The drive carrier in our removable bay needs a removable top, so that the customer can put a drive in and close it; 20,000 a year. It should screen the drive and come off with two screws at most.

All positions are from the middle of the carrier's section, y rearward. The tray below has side walls with inner faces at x ±54.1 and top edges at z 14.05. The bay's guides pass close above, so stay at or below that height. The tallest drive reaches z 13.05 and x ±50.8, and must not be touched.

The tray's front wall ends at y 23. Its rear wall runs from y 190.3 to 191.3, with a notch against each side wall, 0.9 mm wide, from z 4.3 to 7.5. Countersunk holes for M3 wait in the side walls at y 38, z 8.5. The outsides of those walls slide in rails with 0.3 mm of play.

Only 1 mm lies between the drive and the top limit. Galvanised steel of 0.6 mm leaves 0.4 mm free; 1 mm sheet would leave nothing. A progressive die stamps and folds it.

The cover fits inside the tray, with sides that reach down to z 4.4. At the rear, each side ends in a tongue 1.2 mm long that enters the notch, so no screws are needed there. The body starts at y 24.5, 1.5 mm behind the front wall. That lets the user drop the cover in a little forward and push it back until the tongues engage. The room between the tray's walls is 108.2 mm. A cover of exactly that width, folded slightly over size, would jam or spread those walls toward the rails, so this one is 108.0 mm wide outside, which leaves 0.1 mm free on each side.

Two flat-head screws at the front hold it down. Sheet of 0.6 mm is too thin for a thread, so each side has a drawn M3 collar 0.8 mm high, for 1.4 mm of thread in all. The collars point inward and end at x 52.6, which is 1.8 mm clear of the drive.

The part in CadQuery (millimetres):

```python
"""Cover. Fits inside the tray, its tongues in the rear wall."""

import cadquery as cq

SHEET = 1  # thickness of the tray's sheet
M3 = 3
CARRIER_W = 110.2
CARRIER_H = 28.1
CARRIER_L = 191.3
TRAY_X, TRAY_Z = CARRIER_W / 2, CARRIER_H / 2
COVER_T, COVER_Y, COVER_Z, COVER_SCREW = 0.6, 24.5, 4.4, (38, 8.5)
TENON_Z = (7.5, 11.5)
TONGUE_Z = (COVER_Z, TENON_Z[0] - 0.1)  # the cover's rear tongues
SIDES = (-1, 1)
COVER_COLLAR_H = 0.8
COVER_GAP = 0.1  # free on each side, between the tray's walls


def block(half_width, top, radius):
    """A block as long as the cover, with its upper long edges rounded."""
    return (
        cq.Workplane(origin=(0, COVER_Y, COVER_Z))
        .box(2 * half_width, end - COVER_Y, top - COVER_Z, centered=(True, False, False))
        .edges("|Y and >Z")
        .fillet(radius)
    )


x, end = TRAY_X - SHEET - COVER_GAP - COVER_T / 2, CARRIER_L - SHEET - 0.2
inside = x - COVER_T / 2

# the bent sheet
cover = block(x + COVER_T / 2, TRAY_Z, 2 * COVER_T).cut(
    block(inside, TRAY_Z - COVER_T, COVER_T)
)

for s in SIDES:
    tongue = cq.Workplane(origin=(s * x, end, TONGUE_Z[0])).box(
        COVER_T, CARRIER_L - end, TONGUE_Z[1] - TONGUE_Z[0], centered=(True, False, False)
    )
    # Drawn collars, tapped M3.
    collar = (
        cq.Workplane("YZ", origin=(s * inside, 0, 0))
        .moveTo(*COVER_SCREW)
        .circle((M3 + COVER_T) / 2)
        .extrude(-s * COVER_COLLAR_H)
    )
    cover = cover.union(tongue).union(collar)

taps = cq.Workplane("YZ").moveTo(*COVER_SCREW).circle(M3 / 2).extrude(TRAY_X, both=True)
result = cover.cut(taps)
```
